- A user sets a plate tray onto two upright pins that he can't see. This part stands behind the tray and guides it to them.
- Datum: midpoint of a row of four M3 threads in the flat carrier plate, 16.5 mm apart.
- The tray's straight rear edge lies 7 mm in front of the row when seated; its top is 15.8 mm above the plate.
- The thicker pin and its hole forgive 0.75 mm of error, the thinner one 0.35 mm.
- A fixed wall passes 12.5 mm behind the row as the carrier moves.
- Load: a light push by hand.
- Splashed with salt buffer, wiped with disinfectant.
- Needed: 1,000 a year.

The fence has to bring the tray within the 0.75 mm that the thicker pin forgives. A bar 13 mm wide, centred on the threads, puts its front face 6.5 mm forward. That leaves 0.5 mm to the seated tray, so the fence doesn't fight the pins. With the screws central in their holes, the user may have to ease the tray forward by 0.15 mm for the thinner pin. The screws' 0.2 mm of play can make that 0.35 mm, so the bar must be pressed toward the tray while they are tightened: the gap is then 0.3 mm, which both pins forgive. The rear face clears the passing wall by 6 mm.

Acetal stands buffer and disinfectants based on alcohol or quaternary ammonium, and doesn't score a tray that slides along it. Bleach and peracetic acid attack it, so the user's manual must rule them out. The bar is milled, 71 mm long, with vertical corners of R1.5 that are easy to wipe. Its height of 15.78 mm ends level with the tray's top.

Four 3.4 mm holes match the plate's threads. Counterbores of 6.5 mm, 3.2 mm deep, hide 3 mm screw heads below the surface, so nothing catches the tray or a glove. All holes are cut from the top; the underside is only faced to height.

The part in CadQuery (millimetres):

```python
"""Tray fence."""

import cadquery as cq

TRAY_TOP = 44
FENCE_L, FENCE_W, FENCE_PITCH = 71, 13, 16.5
FOOT_H = 8
PAN_T = 2.28
FLOOR_Z = FOOT_H + PAN_T
MID_T = 1.9
THICK_T = 3.04
BULK_FOOT = FLOOR_Z + THICK_T
CLEAR_3 = 3.4
BLOCK_H = 13
CARRIER_Z = BULK_FOOT + BLOCK_H
TRAY_Z = CARRIER_Z + MID_T
SINK = 3.2
SINK_D = 6.5

FENCE_H = TRAY_TOP - TRAY_Z

fence = (
    cq.Workplane("XY")
    .rect(FENCE_L, FENCE_W)
    .extrude(FENCE_H)
    .edges("|Z")
    .fillet(1.5)
    .faces(">Z")
    .workplane(origin=(0, 0, FENCE_H))
    .rarray(FENCE_PITCH, 1, 4, 1)
    .cboreHole(CLEAR_3, SINK_D, SINK)
)

result = fence
```
